A drone's camera sits in a small housing that tilts 90° downward. You design the lower half; the upper half carries the pivots. Datum, in mm: the tilt axis at the centre plane, y rearward, z up, camera level.

The halves meet at z = 0. The upper half has a 3.6 mm boss at (0, 2) that ends at z = −0.8 and takes a 1.7 mm screw from below. The camera module is 8 × 8 and 3 thick, with its front at y = −8.6. Its lens is 6 across and reaches y = −11.1. A flat cable up to 5.5 wide leaves at the back, at x = −6.5, on the seam.

The housing turns between walls at x = ±12.6, with a third wall at y = 9.1 behind it. The side walls lean in to ±12.3 at their top, and the housing is lowered in between them. It must not wander sideways, or the picture shakes. The module weighs only 0.5 g. 200,000 are needed each year.

With almost no load, fit decides the shape. The half is a 1.15 mm ABS shell, 23 mm wide and 7.3 mm deep, injection moulded and open at the seam. Its lower rear edge is rounded, so it clears the wall behind as the camera tilts.

A moulded cradle takes the module in a pocket 8.2 mm wide, with a narrower opening ahead for the lens. That fixes the module from the sides, from below and from front to back, without glue.

Half-collars, 7 mm across, stand out to x = ±12.25. They leave about 0.3 mm to each wall and keep the housing from wandering further. Contact stays on these small faces instead of the whole side.

One 5.7 mm pillar rises to the seam. Its 0.8 mm recess takes the upper half's boss, so a single screw clamps both halves and the boss centres them. A round boss can't keep them from turning on each other; the module does that, as the upper half has the same cradle. The screw head lies in a well. The lens hole and the cable slot are open to the seam.

The part in CadQuery (millimetres):

```python
"""Camera bottom."""

import math
import cadquery as cq

THIN = 1.0                      # floor under the screw's head
DRAFT = 1.5
RIB_DRAFT = 0.6
CLEAR_D = 1.9
WELL_D = 3.6
BOSS_D = 3.6
COLUMN_D = 5.7
REGISTER = 0.8
BAY_X = 12.3
CAMERA_HALF, CAMERA_FACE, CAMERA_R, LENS_D, TRUNNION_D = 11.5, -11.9, 7.3, 6, 4.6
CAMERA_SCREW = (0, 2)
FLEX_X = -6.5


def symmetric(half):
    return [*half, *[(-x, y, r) for x, y, r in reversed(half)]]


def outline(workplane, corners, inset=0.0):
    """A closed wire through convex, counterclockwise corners (x, y, radius), moved inward by inset."""
    points = [cq.Vector(x, y) for x, y, _ in corners]
    ends = []
    for i, p in enumerate(points):
        u = (p - points[i - 1]).normalized()
        v = (points[(i + 1) % len(points)] - p).normalized()
        half = u.getAngle(v) / 2
        r = corners[i][2]
        back = (r - inset) * math.tan(half) if r else 0
        p = p + cq.Vector(-u.y - v.y, u.x + v.x).normalized() * (inset / math.cos(half))
        ends.append((p - u * back, p + v * back, r))
    wire = workplane.moveTo(ends[-1][1].x, ends[-1][1].y)
    for a, b, r in ends:
        wire = wire.lineTo(a.x, a.y)
        if r:
            wire = wire.tangentArcPoint((b.x, b.y), relative=False)
    return wire.close()


def prism(corners, z0, z1, draft, inset=0.0):
    """The outline at z0, narrowing toward z1 by the draft."""
    narrowed = inset + abs(z1 - z0) * math.tan(math.radians(draft))
    first = outline(cq.Workplane("XY", origin=(0, 0, z0)), corners, inset).val()
    last = outline(cq.Workplane("XY", origin=(0, 0, z1)), corners, narrowed).val()
    return cq.Workplane(obj=cq.Solid.makeLoft([first, last], True))


def block(x0, x1, y0, y1, z0, z1):
    return cq.Workplane("XY").box(x1 - x0, y1 - y0, z1 - z0, centered=False).translate((x0, y0, z0))


def peg(at, d, z0, z1, draft):
    """A round of diameter d at z0, narrowing toward z1 by the draft."""
    h = abs(z1 - z0)
    return cq.Workplane(obj=cq.Solid.makeCone(
        d / 2, d / 2 - h * math.tan(math.radians(draft)), h,
        cq.Vector(*at, z0), cq.Vector(0, 0, math.copysign(1, z1 - z0))))


def camera_plan():
    return symmetric([(7.4, CAMERA_FACE, 2), (CAMERA_HALF, -3.6, 6), (CAMERA_HALF, CAMERA_R + 0.5, 0)])


def camera_form(inset):
    side = [(CAMERA_FACE - 1, 3, 0), (CAMERA_FACE - 1, -4.9, 0), (-2.2, -CAMERA_R, 6),
            (CAMERA_R - 0.4, -CAMERA_R, 6.2), (CAMERA_R + 0.15, 3, 0)]
    across = outline(cq.Workplane("YZ", origin=(-60, 0, 0)), side, inset).extrude(120)
    return prism(camera_plan(), inset, -9, DRAFT, inset).intersect(across)


MODULE_Y = CAMERA_FACE + 3.3
COLLAR_X = BAY_X - 0.05

collars = (
    cq.Workplane("YZ", origin=(CAMERA_HALF - 0.9, 0, 0))
    .circle((TRUNNION_D + 2.4) / 2)
    .extrude(COLLAR_X - CAMERA_HALF + 0.9)
    .intersect(block(0, 20, -5, 5, -5, 0))
    .mirror("YZ", union=True)
)

# pocket for the 8 x 8 module
cradle_y0, cradle_y1 = CAMERA_FACE + 0.6, MODULE_Y + 4.2
cradle_h = 8 - 1.2
spread = 2 * cradle_h * math.tan(math.radians(RIB_DRAFT))
cradle = (
    cq.Workplane("XY", origin=(0, (cradle_y0 + cradle_y1) / 2, -1.2))
    .rect(10.3, cradle_y1 - cradle_y0)
    .workplane(offset=-cradle_h)
    .rect(10.3 + spread, cradle_y1 - cradle_y0 + spread)
    .loft(ruled=True)
    .intersect(camera_form(0.5))
    .cut(block(-4.1, 4.1, MODULE_Y - 0.05, MODULE_Y + 3.15, -4.05, 0))
    .cut(block(-3.1, 3.1, CAMERA_FACE, MODULE_Y + 1, -3.1, 0))
)

# camera openings
lens = cq.Workplane(obj=cq.Solid.makeCylinder(
    (LENS_D + 0.2) / 2, 2.5, cq.Vector(0, CAMERA_FACE - 1, 0), cq.Vector(0, 1, 0)))
flex = block(FLEX_X - 3, FLEX_X + 3, CAMERA_R - 2, CAMERA_R + 1, -0.6, 0.6)

# The pillar that a screw passes through; the boss of the other piece enters its tip.
column = peg(CAMERA_SCREW, COLUMN_D, 0, -CAMERA_R, -RIB_DRAFT).intersect(camera_form(0.5))

bottom = (
    camera_form(0)
    .cut(camera_form(1.15))
    .union(collars)
    .union(cradle)
    .cut(lens)
    .cut(flex)
    .union(column)
    .cut(peg(CAMERA_SCREW, BOSS_D + 0.2, -REGISTER, 0.1, -5))
    .cut(peg(CAMERA_SCREW, WELL_D, -REGISTER - THIN, -9, -RIB_DRAFT))
    .cut(cq.Workplane("XY", origin=(*CAMERA_SCREW, -REGISTER + 0.1)).circle(CLEAR_D / 2).extrude(-1.2))
)

result = bottom
```
